Fitters open the paint cabinet on a robot's arm from either side to reach pump and valves. What closes each side is yours to design.

The cabinet is folded from 3 mm sheet with 7 mm outer corner radii. Seen from the side it is 276 mm wide and rises 443 mm from the arm's machined face, which is the datum for heights. Two posts cross the opening, 40 and 410 mm up, each with M6 threads 90 mm left and right of the middle. Their faces stand 0.5 mm proud of the sheet's edges.

The cabinet's contents weigh 6.4 kg and swing with the arm, and the side must help keep the box square. A cloth cover lies close outside, so nothing may stick out sharply. Spilt thinner is to be expected. It isn't a pressurised space. Two per robot, 300 a year.

A flat plate screwed at four corners works as a shear panel, which is what keeps an open-sided box square. The load is small and lies in the plate's own plane, so 1.5 mm of 5052-H32 is enough. The lid weighs half a kilogram and one hand can hold it. It is laser-cut, with no folds.

It is 276 mm wide and reaches from 1 to 443 mm above the arm. The 1 mm gap keeps its lower edge from riding on the machined face, which would push its holes out of line with the posts' threads. The corners have the cabinet's 7 mm radius, so no point stands out under the cloth.

Four 7 mm holes match the posts' threads. They give an M6 screw half a millimetre each way, which takes up the tolerance of the folded sheet. Low button heads suit the cloth. The box isn't pressurised, so I add no gasket.

The part in CadQuery (millimetres):

```python
"""Cabinet lid."""

import cadquery as cq


def grid(xs, ys):
    return [(x, y) for x in xs for y in ys]


def both(v, middle=0):
    return (middle - v, middle + v)


POST_LENGTH, POST_FRONT = 270, 90
DRIVE_DEPTH, DRIVE_FACE = 78, 82
REGISTER = 5
TURRET_FAR = 92
ARM_NEAR = TURRET_FAR + DRIVE_DEPTH + DRIVE_FACE - REGISTER

PAD_T, COVER_Y = 4, -200  # hook and loop pads; the cloth's flat near side
CABINET_DEEP = ARM_NEAR - COVER_Y - PAD_T - 3
CABINET_T = 3
CABINET_WIDE = POST_LENGTH / 2 + CABINET_T
near, far = 1, CABINET_DEEP + CABINET_T
thick = 1.5
screws = grid(both(POST_FRONT), (40, CABINET_DEEP - 30))

result = (
    cq.Workplane("XY")
    .center(0, (near + far) / 2)
    .rect(2 * CABINET_WIDE, far - near)
    .extrude(thick)
    .edges("|Z")
    .fillet(7)
    .faces(">Z")
    .workplane(origin=(0, 0, 0))
    .pushPoints(screws)
    .hole(2 * 3.5)
)
```
